Inside a drill's gearbox a fork carries a sliding gear 13 mm back from low to high speed and holds it there. Its datum is the spindle's axis and the gear's middle in low speed: the gear is 14.3 mm long over two 25 mm hubs and 41.6 mm across its larger wheel, on a 12 mm spindle; a fixed 4 mm pin runs parallel, 17 mm down and 17 mm left; a thumb slider's split, barbed stem, 4 mm high and 4.4 mm long, comes in from the left 8.4 mm down and 1.75 mm forward. A fixed plunger with a 4 mm ball, 1.2 mm stroke, 12 to 20 N, points inward 16 mm down, 14.65 mm back and 25.7 mm left, and in high speed a 5.2 mm high slot in the case wall, 28.5 mm left, lies open from 8 mm behind to 4 mm in front and must be covered. Yearly need: 100,000, greased.

So many small features at low load suit a zinc die casting, with only the pin's bore reamed.

Two cheeks, 2.4 mm thick, stand 14.5 mm apart at the web; with draft the gear has about 0.4 mm of play. Both run on the pin in 4.1 mm bores, which gives a guide about 18.5 mm long against tipping, since the thumb pushes to one side of the pin.

The web across the cheeks is 2.6 mm thick and has a socket for the stem, whose barbs open behind it. A rail extends the web backward to reach the ball in low speed. Two notches, 13 mm apart and 1.35 mm deep with 30° slopes, draw the fork home from 2.3 mm away. To leave one takes 20 × tan 30° = 11.5 N plus friction.

A raised strip 7 mm wide reaches 18 mm ahead of the fork's middle. When the fork is back it still covers the slot.

CAD program (OpenSCAD, mm):

```openscad
/*
Shift fork.

x points down, y to the left and z forward. The origin lies 20 mm below the spindle's axis, level with the gear's middle in low speed.
SLIDING_GEAR_Z, STEM_Z, PLUNGER_Z and FORK_Z count from a point 43.75 mm behind it.
*/

$fn = 96;
eps = 0.01;

SLIDING_GEAR_Z = 37;
HIGH_W = 5.5;
LOW_W = 8;
HUB_H = 0.4;
SHIFT = 13;
TRACK_X = -4;
STEM_X = -11.6;
STEM_Z = 45.5;
STEM_W = 4;
STEM_L = 4.4;
PLUNGER_Z = 29.1;
PLUNGER_Y = 25.7;
GUIDE_AT = [-3, 17];
GUIDE_BORE = 4.1;
GUIDE_LEAD_IN = 5.5;
FORK_Z = SLIDING_GEAR_Z + (HIGH_W + LOW_W) / 2;
FORK_T = 2.4;
FORK_WEB = 2.6;
FORK_GAP = HIGH_W + LOW_W + 2 * HUB_H + 0.2;
FORK_CHEEK = [[-15.8, PLUNGER_Y], [-15.8, 6.5], [-10.5, 1.5], [2, 14], [2, PLUNGER_Y]];
RAIL_Y = PLUNGER_Y - 0.1;
RAIL_W = 6;
SHUTTER_Y = 28;
SHUTTER_W = 7;
SHUTTER_END = 18;
NOTCH = 1.35;
NOTCH_SLOPE = 30;
NOTCHES = [PLUNGER_Z - FORK_Z, PLUNGER_Z - FORK_Z + SHIFT];  // each draws the fork home from 2.3 away

// A rectangular feature, w by l at y0, that narrows by the draft toward y1.
module bar(x, z, w, l, y0, y1, draft = 0) {
    h = abs(y1 - y0);
    lean = h * tan(draft);
    translate([x, y0, z])
        rotate([y1 < y0 ? 90 : -90, 0, 0])
            linear_extrude(height = h, scale = [(w - 2 * lean) / w, (l - 2 * lean) / l], slices = 1)
                square([w, l], center = true);
}

FORK_HALF = FORK_GAP / 2 + FORK_T;

// The cheek's outline, rounded everywhere but at the top.
module cheek() {
    left = FORK_CHEEK[0][0];
    right = FORK_CHEEK[4][0];
    hull() {
        offset(r = 3) offset(delta = -3) polygon(FORK_CHEEK);
        translate([left, PLUNGER_Y - 1]) square([right - left, 1]);
    }
}

// Two cheeks under a web, which carries the detent's rail and a shutter that closes the case's slot.
module fork_outside() {
    left = FORK_CHEEK[0][0];
    right = FORK_CHEEK[4][0];
    middle = (left + right) / 2;
    intersection() {
        difference() {
            bar(middle, 0, right - left, 2 * FORK_HALF, RAIL_Y, 0, 0.6);
            bar(middle, 0, 2 * (right - left), FORK_GAP, RAIL_Y - FORK_WEB, -1, -0.6);
        }
        linear_extrude(height = 2 * (FORK_HALF + eps), center = true) cheek();
    }
    for (b = [
        [TRACK_X, RAIL_W, NOTCHES[0] - 4, 1 - FORK_HALF, RAIL_Y - FORK_WEB],
        [STEM_X, SHUTTER_W, -FORK_HALF, SHUTTER_END, SHUTTER_Y]
    ])
        bar(b[0], (b[2] + b[3]) / 2, b[1], b[3] - b[2], RAIL_Y, b[4], 2);
}

// A notch of low or high gear.
module fork_notch(z) {
    bottom = RAIL_Y - NOTCH;
    top = bottom + 3 * tan(NOTCH_SLOPE);
    translate([TRACK_X, 0, 0])
        rotate([90, 0, 90])
            linear_extrude(height = RAIL_W + 0.2, center = true)
                polygon([[bottom, z], [top, z - 3], [top, z + 3]]);
}

module stem_socket() {
    bar(STEM_X, STEM_Z - FORK_Z, STEM_W + 0.1, STEM_L + 0.1, SHUTTER_Y + eps, RAIL_Y - FORK_WEB - 1, -0.6);
}

// The guide's bore through both cheeks, with a 90 degree lead-in at the front.
module guide_hole() {
    translate([GUIDE_AT[0], GUIDE_AT[1], 0]) {
        cylinder(h = 2 * (FORK_HALF + 1), d = GUIDE_BORE, center = true);
        translate([0, 0, FORK_HALF - GUIDE_LEAD_IN / 2])
            cylinder(h = GUIDE_LEAD_IN / 2, r1 = 0, r2 = GUIDE_LEAD_IN / 2);
    }
}

difference() {
    fork_outside();
    for (z = NOTCHES) fork_notch(z);
    stem_socket();
    guide_hole();
}
```
